Joint drive, prosthetic hand: design the wheel that a small steel worm turns to bend a finger. Its centre is the datum, with z along the axle.

The worm is hardened and polished: one start, right hand, module 0.6, 25° pressure angle, pitch diameter 7, centre distance 9.5. Its thread is 0.15 thinner than standard. The ratio is 20:1.

The wheel turns on a ground 5.97 mm shaft. A clutch ring, 10 across, meets its +z side with 24 radial face teeth of 45° flank, mid-plane at z = 2.3. Disc springs, 12 across, press on the other side at z = −2.4 with 315 to 490 N. When the clutch slips, the wheel moves 0.2 toward the springs.

The housing's bore is 14. Torque is 1.2 N m in a finger's full grip, 1.7 N m in the thumb's, 3 N m as the clutch clicks. It runs in grease. 300 are needed yearly.

At the click the teeth carry 3 N m ÷ 6 mm = 500 N, on a wheel only 13.5 mm across. Hard-drawn phosphor bronze runs well against hardened steel, and it wears instead of the worm. The teeth take up the 0.15 mm that the steel thread gives away, since bronze is the weaker side.

The blank is turned with a throat and reamed to 6 mm, and the 24 clutch teeth are milled in one face. The worm teeth are hobbed along the throat, so that they wrap the worm, then run in on it in clean grease under a light load, to bed in over their width. No lapping paste is used: its grit would lodge in the bronze and cut the polished worm.

The hob's pitch diameter is 8 mm against the worm's 7. This opens the throat enough for the wheel to shift 0.2 mm sideways when the clutch lifts. Beside the throat the teeth run straight, which lets grease in.

The part in CadQuery (millimetres):

```python
"""Worm wheel. Throated, so that its teeth wrap the worm and bed in on it over their width. It turns on the axle, and drives it through the clutch ring."""

import math
import cadquery as cq

MODULE, TEETH, PRESSURE_ANGLE, BACKLASH = 0.6, 20, 25, 0.06
THINNING = 0.15  # the hardened thread gives this much of its thickness to the bronze teeth
WORM_PITCH_D, HOB_PITCH_D = 7, 8  # the larger hob leaves room in the wheel's throat for the clutch's lift
LEAD = math.pi * MODULE
HELIX = math.degrees(math.atan(MODULE / WORM_PITCH_D))  # under 5 degrees: the worm holds the grip without power
HOB_CENTRES = (MODULE * TEETH + HOB_PITCH_D) / 2
WHEEL_D, WHEEL_W, THROAT_DEPTH = 13.5, 4.8, 0.35  # beside the throat the teeth run straight, and let the grease in
CLUTCH_D = 10
CLUTCH_TEETH = 24
CLUTCH_LIFT = 0.2
CLUTCH_Z = (WHEEL_W - CLUTCH_LIFT) / 2  # their middle plane
AXLE_D = 6


def polar(radius, angle):
    return radius * math.cos(math.radians(angle)), radius * math.sin(math.radians(angle))


def throat_rise(z):
    """How far the hob's pitch line stands off the wheel's, at z from the wheel's middle."""
    return min(HOB_PITCH_D / 2 - math.sqrt((HOB_PITCH_D / 2) ** 2 - z ** 2), THROAT_DEPTH)


def throat_half(rise):
    return math.sqrt(rise * (HOB_PITCH_D - rise))


def tooth_gap(z):
    """The room between two teeth at z: involutes, shifted by the throat and turned by the helix."""
    pitch, pressure, rise = MODULE * TEETH / 2, math.radians(PRESSURE_ANGLE), throat_rise(z)
    base, root, top = pitch * math.cos(pressure), pitch - 1.25 * MODULE + rise, WHEEL_D / 2 + 0.1

    def half_gap(r):
        unwound = [math.tan(a) - a for a in (pressure, math.acos(min(base / r, 1)))]
        depth, roll = (1.25 * MODULE, 0) if r == root else (rise, unwound[1] - unwound[0])
        return math.degrees((LEAD / 2 - THINNING + BACKLASH - 2 * depth * math.tan(pressure)) / (2 * pitch) + roll)

    turn = math.degrees(z * math.tan(math.radians(HELIX)) / pitch) + 180 / TEETH
    up, down = ([polar(r, turn + side * half_gap(r)) for r in (root + (top - root) * k / 4 for k in range(5))] for side in (-1, 1))
    return cq.Workplane("XY", origin=(0, 0, z)).spline(up).lineTo(*down[-1]).spline(down[::-1]).close().val()


def clutch_roots():
    """Root lines of the clutch's face teeth, which aim at the middle of the axle."""
    reach, step = CLUTCH_D / 2 + 0.1, 360 / CLUTCH_TEETH
    sink = reach * math.tan(math.radians(step / 4))
    ends = [cq.Vector(*polar(reach, step * (k + 1 / 4)), -sink) for k in range(CLUTCH_TEETH)]
    return [[end * part + cq.Vector(0, 0, CLUTCH_Z) for part in (0.45, 1)] for end in ends]


def clutch_grooves():
    """Each runs out in a half cone."""
    roots, high = clutch_roots(), 0.6
    run_out = cq.Workplane("XY").polyline([(0, 0), (0, high), (-high, high)]).close().revolve(180, (0, 0), (0, 1))
    groove = (
        cq.Workplane("XY")
        .polyline([(0, 0), (high, high), (-high, high)])
        .close()
        .extrude(-(roots[0][1] - roots[0][0]).Length)
        .union(run_out)
        .val()
    )
    planes = [cq.Plane(origin=b, xDir=cq.Vector(0, 0, 1).cross(b - a), normal=b - a) for a, b in roots]
    return [groove.moved(cq.Location(plane)) for plane in planes]


THROAT_R = HOB_PITCH_D / 2 - MODULE
WHEEL_FACE = WHEEL_W / 2

half = throat_half(THROAT_DEPTH)
gap = cq.Workplane(obj=cq.Solid.makeLoft([tooth_gap(k * half / 2) for k in range(-2, 3)]))
for side in (1, -1):
    gap = gap.union(cq.Solid.makeLoft([tooth_gap(side * z) for z in (half, WHEEL_FACE)]))
gaps = [gap.val().rotate((0, 0, 0), (0, 0, 1), 360 / TEETH * k) for k in range(TEETH)]

result = (
    cq.Workplane("XY", origin=(0, 0, -WHEEL_FACE))
    .circle(WHEEL_D / 2)
    .circle(AXLE_D / 2)
    .extrude(WHEEL_W)
    .cut(cq.Solid.makeTorus(HOB_CENTRES, THROAT_R))
    .cut(cq.Workplane("XY").newObject(gaps))
    .cut(cq.Workplane("XY").newObject(clutch_grooves()))
)
```
